An outdoor robot needs 4,000 tyres a year that grip grass, gravel and paving and stand being scrubbed sideways whenever it turns. The axle is 65 mm above the ground, and each tyre carries 34 N, with 2.5 N·m of drive and 20 N of side force, over a foam filling that is put in through the bore. The rim is 54 mm wide with lips of 63.5 mm diameter; its two grooves for the glued beads are 59 mm across at the floor, 4 mm wide, and have their outer sides 25 mm from the mid-plane, while screw heads on the hull come to within 38 mm of that plane.

Natural rubber resists tearing on gravel and stretches enough for fitting: a 59.1 mm bead has to pass a 63.5 mm lip, about 7 per cent. Each bead is 3.9 mm wide, which leaves 0.05 mm of glue on either side.

The tyre is 130 mm across, as the axle height asks, and 60 mm wide, so it clears the screw heads by 8 mm. The foam carries the load, so the wall need only be 2.4 mm thick and flexible.

The tread has 18 pitches of hooked blocks, short bars and shoulder lugs, 3.5 mm high at the crown. Their sides taper by 12 degrees, which helps the rubber out of the mould. Both halves are the same pattern turned round, so neither direction of drive is favoured.

It is compression moulded. The inside is much wider than the bore, so the core is loose and comes apart through the bead.

The model, in CadQuery:

```python
"""Tyre."""

import math
import cadquery as cq

TYRE_D = 130
RIM_W = 54
LIP_T = 2
SEAT_R = 29.5
SEAT_W = 4
TREAD_H, TREAD_DRAFT = 3.5, 12
CROWN, SHOULDER, SIDEWALL, HEEL = (TYRE_D / 2 - TREAD_H, 0), (59.5, 17), (45.5, 29.7), (32, 27.4)
TYRE_W = 60
CARCASS_T, GLUE = 2.4, 0.05
PITCHES, LUG_FOOT_R = 18, 52.5
HOOK = 0, 58.5, 63, ((-1.9, 0.6), (2.3, 0.6), (0.2, 8.2), (6.2, 11.4), (4, 15.2), (-6.4, 11), (-3.2, 5.8))
BAR = 8, 60, 63.5, ((-0.6, 0.6), (3.6, 0.6), (2.5, 5.6), (-0.2, 9.2), (-4.2, 7.4), (-1.7, 4.4))
LUG = 12, LUG_FOOT_R, 60, ((1.2, 13.8), (4.6, 16.4), (0, 20.8), (2.4, 25.2), (2.6, 32), (-0.6, 32), (-1.2, 26), (-6.2, 20.4))
RIB_ANGLE = 3
SINGLE_RIB = ((44.5, -1.1), (53.5, -1.8), (53.5, 1.8), (44.5, 1.1))
DOUBLE_RIB = ((44.5, -3.8), (53.3, -4.6), (53.5, -2), (50, -1.7), (50, 1.7), (53.5, 2), (53.3, 4.6), (44.5, 3.8), (44.5, 1.7), (47.8, 1.7), (47.8, -1.7), (44.5, -1.7))


def carcass_arcs(out=0):
    """Crown, shoulder and sidewall of half the carcass, moved outward by out: start, middle and end of each arc."""
    tangent = cq.Vector(0, 1, 0)
    arcs = []
    ends = (CROWN, SHOULDER, 1), (SHOULDER, SIDEWALL, 1), (SIDEWALL, HEEL, 0.8 if out < 0 else 1)  # inside, the sidewall stops short, where the bead thickens
    for start, stop, end in ends:
        arc = cq.Edge.makeTangentArc(cq.Vector(*start), tangent, cq.Vector(*stop))
        points = [arc.positionAt(t) + arc.tangentAt(t).cross(cq.Vector(0, 0, 1)) * out for t in (0, end / 2, end)]
        arcs.append([(p.x, p.y) for p in points])
        tangent = arc.tangentAt(1)
    return arcs


def revolved_section(out, inner):
    """A whole section, revolved: the carcass moved outward by out, closed toward the axis through the points of inner."""

    def low(point):
        return point[0], -point[1]

    crown, shoulder, sidewall = carcass_arcs(out)
    half = [*inner, low(sidewall[2])] if not inner else [*inner, *[low(p) for p in reversed(inner)], low(sidewall[2])]
    return (
        cq.Workplane("XZ")
        .moveTo(*low(crown[2]))
        .threePointArc(crown[0], crown[2])
        .threePointArc(shoulder[1], shoulder[2])
        .threePointArc(sidewall[1], sidewall[2])
        .polyline(half, includeCurrent=True)
        .threePointArc(low(sidewall[1]), low(sidewall[0]))
        .threePointArc(low(shoulder[1]), low(shoulder[0]))
        .close()
        .revolve(360, (0, 0), (0, 1))
    )


def drafted_block(foot, top, level, corners):
    """A block along X from foot to top with drafted sides, true to corners at level."""

    def outline(x):
        grow = (level - x) * math.tan(math.radians(TREAD_DRAFT))
        normals = []
        for (y0, z0), (y1, z1) in zip(corners, corners[1:] + corners[:1]):
            length = math.hypot(y1 - y0, z1 - z0)
            normals.append(((z1 - z0) / length, (y0 - y1) / length))
        points = []
        for k, (y, z) in enumerate(corners):
            (ay, az), (by, bz) = normals[k - 1], normals[k]
            mitre = grow / (1 + ay * by + az * bz)
            points.append(cq.Vector(x, y + (ay + by) * mitre, z + (az + bz) * mitre))
        return points

    bottom, upper = outline(foot), outline(top)
    sides = [[bottom[k - 1], bottom[k], upper[k], upper[k - 1]] for k in range(len(corners))]
    faces = [cq.Face.makeFromWires(cq.Wire.makePolygon(points, close=True)) for points in (bottom, upper, *sides)]
    return cq.Workplane(obj=cq.Solid.makeSolid(cq.Shell.makeShell(faces)))


BEAD_OUT, BEAD_IN = RIM_W / 2 - LIP_T - GLUE, RIM_W / 2 - LIP_T - SEAT_W + GLUE


def tyre_outside():
    """The tyre with its tread, as if it were filled."""
    tread = revolved_section(TREAD_H, []).intersect(cq.Workplane("XY").cylinder(TYRE_W, TYRE_D))
    blocks = []
    for angle, foot, level, corners in (HOOK, BAR, LUG):
        block = drafted_block(foot, TYRE_D / 2 + 0.5, level, corners).intersect(tread)
        blocks.append((angle, block.val()))
    ribs = []
    for k, corners in enumerate((DOUBLE_RIB, SINGLE_RIB)):
        rib = cq.Workplane("XY").workplane(offset=TYRE_W / 2).polyline(corners).close().extrude(-2 * TREAD_H)
        ribs.append((RIB_ANGLE + k * 360 / PITCHES, rib.val()))
    origin, x_axis, z_axis = cq.Vector(0, 0, 0), cq.Vector(1, 0, 0), cq.Vector(0, 0, 1)
    half = [
        part.rotate(origin, z_axis, angle + k * 360 / count)
        for count, parts in ((PITCHES, blocks), (PITCHES // 2, ribs))
        for angle, part in parts
        for k in range(count)
    ]
    pattern = half + [part.rotate(origin, x_axis, 180) for part in half]  # the other half is the same pattern turned round
    carcass = revolved_section(0, [(HEEL[0], BEAD_OUT), (SEAT_R + GLUE, BEAD_OUT)])
    return carcass.union(cq.Workplane("XY").newObject(pattern))


def tyre_room():
    """The air space of the tyre, out to the axis."""
    return revolved_section(-CARCASS_T, [(HEEL[0] + CARCASS_T, BEAD_IN), (0, BEAD_IN)])


result = tyre_outside().cut(tyre_room())
```
